A robot-held lever caliper checks itself several times a shift on a known thickness, somewhere between 3 and 10 mm, fixed to a worktop by one M8 thread, which goes right through the 10 mm plate into a cabinet with 230 V units. The caliper comes from above with two 3 mm carbide balls, one on each side of the measured wall, about 11 mm below its upper edge; the inner contact arm needs 45 mm of free space inward from the wall and reaches 15 mm down. The balls press with up to 1.5 N, other fixing holes 80 mm away must stay usable, coolant may drip on it, and 20 are made a year.

The thickness must stay the same for years under carbide contacts, and it must not matter exactly where they land. A ring-shaped wall does this. Its outside and bore can be ground in one holding, so the wall is even all round. The balls must still close on a line through the cup's centre: 1 mm to the side of it the caliper reads 0.004 mm too much, and 2 mm to the side 0.015 mm.

I turn a cup from O1 tool steel, harden it to 60 HRC and grind it. It is 70 mm across and 40 mm high with a 5 mm wall. The 60 mm bore gives the inner arm its 45 mm, and the outside stays 45 mm from the next fixing hole's centre.

The 7 mm floor has a 9 mm hole for one M8 x 16 screw, which enters the worktop's thread by 9 mm. The screw must be set with thread sealant, or coolant from the cup seeps past it onto the electrics in the cabinet. The head's top is 15 mm above the base; the contacts measure at about 29 mm and stay clear. O1 rusts and the cup has no coating, so coolant that pools inside must be wiped out and the steel kept oiled. A 1 mm radius joins wall and floor, where a sharp corner could crack in hardening.

The part in CadQuery (millimetres):

```python
"""Setting master. Hardened, and its wall ground outside and inside in one holding"""

import cadquery as cq

CLEAR = {3: 3.4, 4: 4.5, 5: 5.5, 6: 6.6, 8: 9}
LEAD_IN = 0.4
MASTER_D = 70
MASTER_WALL = 5
MASTER_FLOOR = 7
MASTER_HEIGHT = 40

cup = (
    cq.Workplane("XY")
    .circle(MASTER_D / 2)
    .extrude(MASTER_HEIGHT)
    .faces(">Z")
    .workplane()
    .circle(MASTER_D / 2 - MASTER_WALL)
    .cutBlind(MASTER_FLOOR - MASTER_HEIGHT)
)
cup = cup.edges(cq.selectors.NearestToPointSelector((0, 0, MASTER_FLOOR))).fillet(1)
cup = cup.faces("<Z or >Z").edges().chamfer(LEAD_IN)
cup = cup.faces("<Z").workplane(origin=(0, 0, 0)).hole(CLEAR[8])

result = cup
```
